Under a robot's second arm runs a belt drive that needs a cover, which also carries the user's connections. The datum is the elbow axis in the frame's underside. The frame is 100 mm wide, with a 140 mm round about the elbow axis, and has M3 threads, 7.5 mm deep, at x −99 and 72, y ±43.5, and at x −161.5 and 137.5, y 0. Inside turn a wheel, 78 mm over its belt, at x −110, reaching 21 mm down, and a 33 mm pulley at x 100, reaching 22.3 mm; both can shift 2 mm along x. Three M10 air elbows with nuts sit between the belt's spans, at (0, 0) and (−20, ±15). A round socket, 15.8 mm in body, goes at (26, 0), with four 2.9 mm tapping screws on a 19 mm square. The cover must keep out 1 mm wires. 500 a year.

The cover is a shallow tray with many holes, all in the direction of draw, so it is moulded complete in flame-retardant ABS with no slides and no drilling. Walls are 2.5 mm with 1° of draft.

It is 28.5 mm deep. That leaves 3.7 mm between the floor and the lowest pulley screw. In plan it is 310 × 98 mm, with round ends that follow the wheel and the pulley, and a bulge 138 mm wide at the elbow.

The six screws go through full-height bosses in the side wall, so they clamp against the frame and don't bend the floor. Their holes are 3.6 mm, wider than usual for M3, because the end holes are 299 mm apart and the moulding's shrinkage scatters. The socket's tapping screws would find too little thread in a 2.5 mm floor, so each has a 4 mm boss with a 2.3 mm pilot hole.

CAD program (CadQuery, mm):

```python
"""Belly cover."""

import math
import cadquery as cq

SUNK = 2.24  # ISO 10642: head over thread diameter


def grid(length, width, x=0, y=0):
    return [(x + a * length / 2, y + b * width / 2) for a, b in ((-1, -1), (1, -1), (1, 1), (-1, 1))]


def both_sides(xs, y):
    return [(x, -y) for x in xs] + [(x, y) for x in reversed(xs)]


Z_FRAME = -443.5
Z_BELLY = -472
NOSE, TAIL, R, BARREL, BLEND = -118, 94, 49, 69, 40
DEPTH, WALL, DRAFT, EDGE, BOSS = Z_FRAME - Z_BELLY, 2.5, 1, 1.5, 7
HOLE = 3.6  # ISO 273 coarse, for the scatter of the moulding's shrinkage
BELLY_SCREWS = both_sides([-99, 72], 43.5) + [(NOSE - 43.5, 0), (TAIL + 43.5, 0)]
ELBOWS = [(0, 0), (-20, -15), (-20, 15)]
BELLY_SOCKET, SOCKET_HOLES, SOCKET_CUTOUT = (26, 0), 19, 16.2  # WS16 square-flange socket
SOCKET_BOSS_D, SOCKET_BOSS_HEIGHT, SOCKET_PILOT = 6, 4, 2.3
SOCKET_SCREWS = grid(SOCKET_HOLES, SOCKET_HOLES, *BELLY_SOCKET)


def barrel_outline(nose, tail, r, barrel, blend):
    """Two round ends and the barrel round the elbow axis, blended into the sides."""
    x = math.sqrt((barrel + blend) ** 2 - (r + blend) ** 2)  # centre of the blend
    bx, by = (c * barrel / (barrel + blend) for c in (x, r + blend))
    return (
        cq.Workplane("XY")
        .moveTo(nose, -r)
        .lineTo(-x, -r)
        .tangentArcPoint((-bx, -by), relative=False)
        .tangentArcPoint((bx, -by), relative=False)
        .tangentArcPoint((x, -r), relative=False)
        .lineTo(tail, -r)
        .tangentArcPoint((tail, r), relative=False)
        .lineTo(x, r)
        .tangentArcPoint((bx, by), relative=False)
        .tangentArcPoint((-bx, by), relative=False)
        .tangentArcPoint((-x, r), relative=False)
        .lineTo(nose, r)
        .tangentArcPoint((nose, -r), relative=False)
        .close()
    )


def belly_body(inset=0):
    return (
        barrel_outline(NOSE, TAIL, R - inset, BARREL - inset, BLEND + inset)
        .extrude(DEPTH - inset, taper=DRAFT)
        .faces(">Z").edges().fillet(EDGE)
        .mirror("XY")
    )


def belly_room():
    """The hollow, less the bosses: six cored ones in the wall for its own screws, four for the socket's."""
    floor = WALL - DEPTH
    room = belly_body(WALL)
    for x, y in BELLY_SCREWS:
        out = (0, math.copysign(1, y), 0) if y else (math.copysign(1, x), 0, 0)
        boss = (
            cq.Workplane(cq.Plane(origin=(x, y, floor), xDir=out, normal=(0, 0, 1)))
            .center(BOSS / 2, 0)
            .slot2D(2 * BOSS + 0.6, BOSS + 0.6)
            .extrude(-floor, taper=0.6)
        )
        room = room.cut(boss)
    base = cq.Workplane("XY", origin=(0, 0, floor))
    socket_bosses = base.pushPoints(SOCKET_SCREWS).circle(SOCKET_BOSS_D / 2).extrude(SOCKET_BOSS_HEIGHT, taper=DRAFT)
    cores = base.pushPoints(BELLY_SCREWS).circle(HOLE / 2).extrude(-floor, taper=-0.6)
    return room.cut(socket_bosses).union(cores)


result = (
    belly_body()
    .cut(belly_room())
    .faces("<Z").workplane(origin=(0, 0, 0))
    .pushPoints(BELLY_SCREWS).cskHole(HOLE, 3 * SUNK, 90, depth=WALL + 1)
    .pushPoints(ELBOWS).hole(10.3, WALL + 1)
    .pushPoints([BELLY_SOCKET]).hole(SOCKET_CUTOUT, WALL + 1)
    .pushPoints(SOCKET_SCREWS).hole(SOCKET_PILOT, WALL + SOCKET_BOSS_HEIGHT + 1)
)
```
